- Mounts a servo motor on an oil-filled gearbox and carries its front bearing and shaft seal. Datum: mounting face, positive towards the motor.
- Gearbox: 75 mm bore, four M8 on a 115 mm circle at 45 degrees to the sides, and an 81 × 2 mm O-ring between the faces.
- Lip seal 24 × 40 × 7 mm, from −6 to 1 mm. Bearing 25 × 52 × 15 mm, from 4 mm; its ring may be 14.88 to 15 mm wide.
- A retainer plate, 78 mm across, clamps that ring by three M4 screws on a 66 mm circle at 90, 210 and 330 degrees.
- Housing: end face at 12.5 mm, bore 88 mm, free to 25 mm deep from the datum; sealed by a 1.5 mm cord.
- Four M4 tie screws at (28, 45) mm and its quarter turns; heads 7 × 4 mm bear at 7 mm.
- Bearing load 610 N, 88 °C, room 115 mm square. 4,000 a year.

Thick ears and a solid hub suit a gravity die casting in A356, fed by risers at those places. Drafted pockets behind the plate thin the rest; 8 mm ribs cross them where the retainer's screws need thread.

Spigot and bearing seat are turned in one chucking, so the bearing runs true to the housing. The seat is 51.98 mm, a light press. Warm aluminium lets go of a steel ring, so the seat is only 14.8 mm deep: every ring stands 0.08 to 0.2 mm proud and the retainer always clamps it. Its tapped holes are blind, so oil has no way through.

A 36 mm stop locates the lip seal. The face groove runs from 82 to 88 mm and is 1.5 mm deep, which squeezes the 2 mm cord by a quarter. The tie screws' notches are 7 mm deep, so 4 mm heads stay below the mounting face, and they lie outside the groove. The plate is 104 mm square where it meets the housing, with its corners cast round at 130 mm.

The model, in build123d:

```python
"""Front flange."""

import math
from build123d import *

WIDTH = 104
CAST_DRAFT = 2
CORE_DRAFT = 3
STOCK, CAST_R = 1, 1.5  # on cast faces that are machined; inside corners
LEAD_IN = 0.5
FRAME_SLIP = 0.07
M4 = 4
M4_CLEAR = 4.5
M4_CORE = 3.3
M4_PITCH = 0.7
SEAL_GROOVE_W = 2
SEAL_GROOVE_DEPTH = 1.15
FLANGE_T, FLANGE_DIAGONAL = 12.5, 130
MOUNT_PCD, MOUNT_HOLE = 115, 9  # IEC 60072 bolt circle FF115, for four M8 screws
PILOT_D, PILOT_H = 75, 7.5
RECESS_D, RECESS_DEPTH = 56.5, 1.5
FACE_RING_D, FACE_GROOVE_W, FACE_GROOVE_DEPTH = 85, 3, 1.5
TIE_AT, TIE_SEAT_Z, NOTCH_W = (28, 45), 7, 8
LIP_SEAL = (24, 40, 7)  # DIN 3760: shaft, bore, width; the bearing passes clear over its track
LIP_SEAL_Z = RECESS_DEPTH - PILOT_H
SEAL_STOP_D, SEAL_STOP_T, BEARING_STOP_D = 36, 1.5, 45  # shoulders of the lip seal and of the bearing's outer ring
FRONT_BEARING, FRONT_BEARING_Z = (25, 52, 15), 4  # 6205 with C3 clearance, as both its rings sit tight
RETAINER_Z = FRONT_BEARING_Z + FRONT_BEARING[2]
RETAINER_NIP, FRONT_SEAT_FIT = 0.2, 0.02  # a ring of ISO 492 width, 14.88 to 15, always stands proud and is clamped; its seat is N7
FLANGE_END_Z = RETAINER_Z - RETAINER_NIP
FRONT_RING_Z = 15.5
FLANGE_POCKET = (60, 81, 4)  # inner and outer diameter, floor
RETAINER_PCD = 66
RETAINER_ANGLES, RETAINER_TAP = (90, 210, 330), 9
FRONT_BORE = 88
DOWN = (Align.CENTER, Align.CENTER, Align.MAX)


def polar(radius, angle):
    return radius * math.cos(math.radians(angle)), radius * math.sin(math.radians(angle))


def slope(angle):
    return math.tan(math.radians(angle))


def half_section(points):
    """The sketch that a round piece is revolved from; points are (diameter, z)."""
    with BuildSketch(Plane.XZ) as section:
        with BuildLine():
            Polyline(*[(d / 2, z) for d, z in points], close=True)
        make_face()
    return section.sketch


def blind_thread(d, core, pitch, depth):
    """A tapped hole below z = 0, drilled three pitches deeper."""
    with BuildPart() as hole:
        Cylinder(d / 2, depth, align=DOWN)
        Cylinder(core / 2, depth + 3 * pitch, align=DOWN)
    return hole.part


def ring_groove(d, z):
    """An O-ring's groove in a spigot of diameter d, in the order of rising z."""
    root, near, far = d - 2 * SEAL_GROOVE_DEPTH, z - SEAL_GROOVE_W / 2, z + SEAL_GROOVE_W / 2
    return [(d - FRAME_SLIP, near), (root, near), (root, far), (d - FRAME_SLIP, far)]


TIE_POINTS = [(TIE_AT[0], TIE_AT[1]), (-TIE_AT[1], TIE_AT[0]), (-TIE_AT[0], -TIE_AT[1]), (TIE_AT[1], -TIE_AT[0])]
MOUNT_POINTS = [polar(MOUNT_PCD / 2, 45 + 90 * k) for k in range(4)]
RETAINER_POINTS = [polar(RETAINER_PCD / 2, a) for a in RETAINER_ANGLES]


def pockets(inner, outer, ribs, z):
    """A ring-shaped pocket, parted by ribs; each is (angle, width)."""
    with BuildSketch(Plane.XY.offset(z)) as ring:
        Circle(outer / 2)
        Circle(inner / 2, mode=Mode.SUBTRACT)
        for a, w in ribs:
            with Locations(polar((inner + outer) / 4, a)):
                Rectangle(outer / 2, w, rotation=a, mode=Mode.SUBTRACT)
        fillet(ring.vertices(), 2.5)
    return ring.sketch


def rings(part, z, near):
    """The round edges about the axis at height z whose diameter is within 2 mm of near."""
    circles = part.edges().filter_by(GeomType.CIRCLE).filter_by_position(Axis.Z, z - 0.01, z + 0.01)
    return [e for e in circles if abs(2 * e.radius - near) < 2 and Vector(e.arc_center.X, e.arc_center.Y).length < 0.01]


def flange_casting():
    """The front flange as it leaves the die, which parts at the plate's back. The bearing's seat is cast solid: a riser stands on it."""
    back, end, tip = FLANGE_T + STOCK, FLANGE_END_Z + STOCK, -PILOT_H - STOCK
    pilot, spigot, throat, recess = PILOT_D + 2 * STOCK, FRONT_BORE + 2 * STOCK, SEAL_STOP_D - 2 * STOCK, RECESS_D - 2 * STOCK
    taper, parting = 2 * slope(CORE_DRAFT), WIDTH + 2 * STOCK * slope(CAST_DRAFT)  # flush with the housing, once faced
    with BuildPart() as casting:
        with BuildSketch(Plane.XY.offset(back)):
            Rectangle(parting, parting)
            Circle(FLANGE_DIAGONAL / 2, mode=Mode.INTERSECT)
        extrude(amount=-back - STOCK, taper=CAST_DRAFT)
        revolve(half_section([(0, tip), (pilot, tip), (pilot + taper * PILOT_H, -STOCK), (0, -STOCK)]), Axis.Z)
        revolve(half_section([(0, back), (spigot + taper * (end - back), back), (spigot, end), (0, end)]), Axis.Z)
        floor, shoulder = LIP_SEAL_Z - STOCK, FRONT_BEARING_Z + STOCK
        revolve(half_section([(0, tip), (recess, tip), (recess - taper * RECESS_DEPTH, floor), (throat, floor),
                              (throat - taper * (shoulder - floor), shoulder), (0, shoulder)]), Axis.Z, mode=Mode.SUBTRACT)
        fillet(rings(casting, back, spigot) + rings(casting, -STOCK, pilot) + rings(casting, floor, recess) + rings(casting, shoulder, throat - 1), CAST_R)
        inner, outer, pocket_floor = FLANGE_POCKET
        ribs = [rib for a in RETAINER_ANGLES for rib in ((a, 2 * M4), (a + 60, 3))]
        extrude(pockets(inner, outer, ribs, end), amount=pocket_floor - end, taper=CORE_DRAFT, mode=Mode.SUBTRACT)
        fillet(casting.edges().filter_by_position(Axis.Z, pocket_floor - 0.01, pocket_floor + 0.01), CAST_R)
    return casting.part


def flange_turned():
    """The turned outline, from the pilot's rim round the outside to the bore and the recess."""
    tip, end, spigot, seat = -PILOT_H, FLANGE_END_Z, FRONT_BORE - FRAME_SLIP, FRONT_BEARING[1] - FRONT_SEAT_FIT
    front = [(PILOT_D - 2 * LEAD_IN, tip), (PILOT_D, tip + LEAD_IN), (PILOT_D, 0), (FLANGE_DIAGONAL + 2, 0)]
    back = [(FLANGE_DIAGONAL + 2, FLANGE_T), (spigot, FLANGE_T), *ring_groove(FRONT_BORE, FRONT_RING_Z), (spigot, end - LEAD_IN), (spigot - 2 * LEAD_IN, end)]
    stop = LIP_SEAL_Z + LIP_SEAL[2]
    bore = [(seat + 2 * LEAD_IN, end), (seat, end - LEAD_IN), (seat, FRONT_BEARING_Z), (BEARING_STOP_D, FRONT_BEARING_Z),
            (BEARING_STOP_D, stop + SEAL_STOP_T), (SEAL_STOP_D, stop + SEAL_STOP_T)]
    recess = [(SEAL_STOP_D, stop), (LIP_SEAL[1], stop), (LIP_SEAL[1], LIP_SEAL_Z + 0.8), (LIP_SEAL[1] + 0.6, LIP_SEAL_Z), (RECESS_D, LIP_SEAL_Z), (RECESS_D, tip)]
    return front, back, bore, recess


with BuildPart() as flange:
    add(flange_casting())
    revolve(half_section(sum(flange_turned(), [])), Axis.Z, mode=Mode.INTERSECT)
    with BuildSketch():  # O-ring groove in the mounting face
        Circle((FACE_RING_D + FACE_GROOVE_W) / 2)
        Circle((FACE_RING_D - FACE_GROOVE_W) / 2, mode=Mode.SUBTRACT)
    extrude(amount=FACE_GROOVE_DEPTH, mode=Mode.SUBTRACT)
    with BuildSketch():  # notches for the tie screws' heads, open to the sides
        with PolarLocations(0, 4):
            with Locations((TIE_AT[0], TIE_AT[1] + NOTCH_W)):
                SlotCenterToCenter(2 * NOTCH_W, NOTCH_W, rotation=90)
    extrude(amount=TIE_SEAT_Z, mode=Mode.SUBTRACT)
    with Locations(*MOUNT_POINTS):
        Hole(MOUNT_HOLE / 2)
    with Locations(*TIE_POINTS):
        Hole(M4_CLEAR / 2)
    with Locations(*[(x, y, FLANGE_END_Z) for x, y in RETAINER_POINTS]):
        add(blind_thread(M4, M4_CORE, M4_PITCH, RETAINER_TAP), mode=Mode.SUBTRACT)

result = flange.part
```
